- Joins a bathroom exhaust port to 100 mm flexible duct, held by a band clamp, and holds a backdraught flap.
- Datum: the port's face and axis.
- Port: face 102 mm across, its opening 80 mm, and 86.6 mm round the flap's upper part. Four bosses for 3.5 mm screws on an 86 mm square, their tops 8 mm out from the face.
- Flap: disc 84 mm across, 1.5 mm thick, its inner face 1.7 mm from the port's face. Its 3 mm pins lie in that inner face, 18 mm above the axis, 92 mm over their ends.
- The part below the pins seats on the port and swings outward. The part above them swings inward and needs its seat here. The flap must stop by 90°.
- A housing shelf runs 54 mm below the axis, out to 47 mm from the face. Duct and clamp need 40 mm beyond it.
- Moist air, 150 m³/h. 50,000 a year.

The shelf sets the length. At 92 mm, the tube leaves 45 mm free for duct and clamp. It is 98 mm outside near its end, with a bead 0.8 mm high that stops the band clamp from sliding off. Past the flap's seat the bore is at least 93.2 mm, so air at 150 m³/h runs at about 6 m/s.

PP suits moist air and moulds in one piece with the flange, bearings and stops. Two slides form the tube's outside, because the bead is an undercut along the pull.

The pin slots are 3.4 mm wide and open toward the port. The flap is laid in, and the port's face closes the slots once the 104 mm square flange is screwed on. No hinge pin or clip is needed.

A part-ring seat overlaps the flap's smaller part, with an 80 mm opening. Two ribs beside it stop the open flap.

The part in CadQuery (millimetres):

```python
"""Spigot. Z runs out from the port's face along its axis; X points down in use, so the pins, at X = -18, lie above the axis."""

import cadquery as cq

WALL, THIN = 2.5, 2  # thickness of the flange, and of the seat and stop ribs
DRAFT, RIB_DRAFT = 1, 0.5
SPIGOT_D, SPIGOT_BORE, SPIGOT_L = 98, 93.2, 92  # mates with 100 mm flexible duct; 45 of it stand clear of the shelf
DUCT_BEAD, DUCT_BEAD_IN = 0.8, 7  # keeps the band clamp on
SPIGOT_FLANGE, FLANGE_OFF, SPIGOT_PITCH = 104, 8, 86
FLAP_T = 1.5
SEAT_D = 80
PIN_D = 3
PIN_SPAN = 92
PIN_Z = 1.7
PIN_OFF = -18  # ahead of where the air pushes on the open flap, so that it swings to 70 degrees or more
SPIGOT_SCREWS = [(a * SPIGOT_PITCH / 2, b * SPIGOT_PITCH / 2) for a in (-1, 1) for b in (-1, 1)]

r, bore, seat_z, back = SPIGOT_D / 2, SPIGOT_BORE / 2, PIN_Z + FLAP_T, FLANGE_OFF + WALL

crest = SPIGOT_L - DUCT_BEAD_IN
bead = [(r, crest - 2), (r + DUCT_BEAD, crest - 0.5), (r + DUCT_BEAD, crest + 0.5), (r - 0.1, crest + 3)]
tube = (
    cq.Workplane("XZ")
    .polyline([
        (bore, 0), (r + 0.5, 0), (r + 0.7, FLANGE_OFF), (r + 0.7, back), *bead,
        (r - 0.2, SPIGOT_L), (bore + 0.8, SPIGOT_L), (bore, seat_z),
    ])
    .close()
    .revolve(360, (0, 0, 0), (0, 1, 0))
)

flange_outline = (
    cq.Sketch()
    .rect(SPIGOT_FLANGE, SPIGOT_FLANGE)
    .vertices()
    .fillet(9)
    .reset()
    .circle(r - 1, mode="s")
    .push(SPIGOT_SCREWS)
    .circle(2, mode="s")
    .reset()
)
flange = cq.Workplane("XY", origin=(0, 0, FLANGE_OFF)).placeSketch(flange_outline).extrude(WALL)

# seat for the flap's smaller part
seat = (
    cq.Workplane("XY", origin=(0, 0, seat_z))
    .circle(bore + 1)
    .circle(SEAT_D / 2)
    .extrude(THIN)
    .cut(
        cq.Workplane("XY", origin=(PIN_OFF - FLAP_T, 0, seat_z))
        .box(SPIGOT_D, SPIGOT_D, THIN, centered=(False, True, False))
    )
)

# stop rib
ribs = (
    cq.Workplane("XY", origin=(PIN_OFF - FLAP_T - THIN / 2, 0, seat_z + THIN))
    .pushPoints([(0, -SEAT_D / 2), (0, SEAT_D / 2)])
    .rect(THIN, 7)
    .extrude(16 - seat_z - THIN, taper=RIB_DRAFT)
)

# pin bearing
bearings = (
    cq.Workplane("YX", origin=(PIN_OFF, 0, FLANGE_OFF))
    .pushPoints([(-PIN_SPAN / 2, 0), (PIN_SPAN / 2, 0)])
    .rect(4.4, PIN_D + 3.5)
    .extrude(FLANGE_OFF, taper=DRAFT)
)

pin_slot = (
    cq.Workplane("XY", origin=(PIN_OFF, 0, 0))
    .box(PIN_D + 0.4, PIN_SPAN + 0.6, 2 * PIN_Z, centered=(True, True, False))
)

result = tube.union(flange).union(seat).union(ribs).union(bearings).cut(pin_slot)
```
